- Frames the opening through which a 95 x 150 mm metal block at 120 °C is lifted from a heated tray. Datum: bay centre, z from the bench, mm.
- Tray below: mouth 97.8 x 152.8, R3. The block's top rests at z 77; it may come up tilted and must not catch.
- Housing: opening 107.6 x 160.6, R5.3, top z 85, underside z 82.5, with a 0.8 bead of sealant beneath. The wall of the collar round it measures 119.8 x 170.8 inside at z 82.5 and leans outward 11° going down.
- Screw bosses under the housing's deck: (±67, ±42), end faces at z 68, for 2.2 mm screws from below. The housing softens near 100 °C.
- A rubber lip on the tray presses up at z 79.8, about 6 to 7 mm outside the mouth, and may sit 1 mm off.
- A loose lid, not supplied with the heater, may be laid on this part and must not slide off.
- Drips must stay out of the housing. 5,000 a year.

A block at 120 °C passes within 1.4 mm and may touch, which rules out ordinary housing plastics. Glass-filled PPS stays stiff enough there and can be injection moulded in thin walls.

The narrowest opening equals the tray's mouth, 97.8 x 152.8 mm, so no edge overhangs the block. Over the lowest 3.3 mm it flares by 15°, which leads a tilted block back to the middle.

The flange is 1.9 mm thick and reaches 8.5 mm out from the mouth. Sealant lies on its top. Outside a short skirt, its underside is flat for 6.5 mm, so the rubber lip still lands on it when 1 mm off. The upper frame fills the housing's opening, with an upstand 1.2 mm thick and 2.5 mm high round a ledge for the lid.

Four legs follow the leaning wall down and out to the bosses at x ±67. That puts the screws in cooler plastic and leaves the flange free of holes. The walls are drafted, except the upstand's inner face, which is drawn straight: give it 0.5° before the mould is cut. Nothing is undercut.

CAD program (build123d, mm):

```python
"""Rim."""

import math
from build123d import *

WIDTH = 174
HEIGHT = 85
WALL = 2.5
COLLAR_LEAN = 11
BLOCK_W = 95
BLOCK_L = 150
LEAD_IN = 0.5
RIM_W = 107
RIM_L = 160
RIM_R = 5
RIM_LIP = 1.2
RIM_BOTTOM = 78
MOUTH_PLAY, MOUTH_R, LEDGE_Z = 1.4, 3, HEIGHT - WALL
MOUTH_W, MOUTH_L = BLOCK_W + 2 * MOUTH_PLAY, BLOCK_L + 2 * MOUTH_PLAY
SKIRT_T, RAMP_H, RAMP_ANGLE = 2, 3.3, 15  # the mouth flares downward, and leads a tilted block out
RIM_FLANGE, RIM_T, SEALANT_T = 8.5, 1.9, 0.8  # flange under the collar
FLANGE_Z = LEDGE_Z - SEALANT_T - RIM_T
LEG_X, LEG_Z, LEG_W, LEG_HOLE, LEG_BOSSES = 67, 68, 10, 2.8, {-42: 6.5, 42: 12}  # four legs, screwed under the deck; y: height of the boss
UP = (Align.CENTER, Align.CENTER, Align.MIN)


def tan(degrees):
    return math.tan(math.radians(degrees))


def bay_outline(grow, mode=Mode.ADD):
    """The bay's mouth, grown all round."""
    return RectangleRounded(MOUTH_W + 2 * grow, MOUTH_L + 2 * grow, MOUTH_R + grow, mode=mode)


def leg_x(z):
    """The inside of the rim's legs, which lean with the collar."""
    return MOUTH_W / 2 + RIM_FLANGE + (FLANGE_Z - z) * tan(COLLAR_LEAN)


top, sole = FLANGE_Z + RIM_T, LEG_Z - RIM_T
with BuildPart() as legs:
    with BuildSketch(Plane.XY.offset(sole)):
        with Locations(*[(0, y) for y in LEG_BOSSES]):
            SlotCenterToCenter(2 * LEG_X, LEG_W)
    extrude(amount=top - sole, taper=1)
    with BuildSketch(Plane.XZ):
        Polygon((leg_x(top) - 1, FLANGE_Z), (leg_x(FLANGE_Z), FLANGE_Z), (leg_x(sole), sole), (WIDTH, sole), (WIDTH, LEG_Z),
                (leg_x(LEG_Z) + 2.2, LEG_Z), (leg_x(top) + 2.2, top), (leg_x(top) - 1, top), align=None)
    extrude(amount=RIM_L, both=True, mode=Mode.INTERSECT)
    with Locations(*[(LEG_X, y, sole) for y in LEG_BOSSES]):
        Cylinder(LEG_HOLE / 2, RIM_T, align=UP, mode=Mode.SUBTRACT)
    mirror(about=Plane.YZ)
with BuildPart() as rim:
    with BuildSketch(Plane.XY.offset(FLANGE_Z)):
        bay_outline(RIM_FLANGE)
    extrude(amount=RIM_T, taper=1)
    with BuildSketch(Plane.XY.offset(FLANGE_Z)):
        bay_outline(SKIRT_T)
    extrude(amount=RIM_BOTTOM - FLANGE_Z, taper=2)
    with BuildSketch(Plane.XY.offset(top)):
        RectangleRounded(RIM_W, RIM_L, RIM_R)
    extrude(amount=HEIGHT - top, taper=0.5)
    with BuildSketch(Plane.XY.offset(LEDGE_Z)):
        RectangleRounded(RIM_W - 2 * RIM_LIP, RIM_L - 2 * RIM_LIP, RIM_R - RIM_LIP)
    extrude(amount=HEIGHT - LEDGE_Z, mode=Mode.SUBTRACT)  # the ledge on which a lid would stand
    fillet(rim.faces().sort_by(Axis.Z)[-1].inner_wires()[0].edges(), 0.8)
    for high, flare in ((LEDGE_Z - RIM_BOTTOM - RAMP_H, 1.5), (-RAMP_H, RAMP_ANGLE)):
        with BuildSketch(Plane.XY.offset(RIM_BOTTOM + RAMP_H)):
            bay_outline(0)
        extrude(amount=high, taper=-flare, mode=Mode.SUBTRACT)
    chamfer(rim.faces().filter_by(Plane.XY).filter_by_position(Axis.Z, LEDGE_Z - 0.1, LEDGE_Z + 0.1)[0].inner_wires()[0].edges(), LEAD_IN)
    add(legs.part)

result = rim.part
```
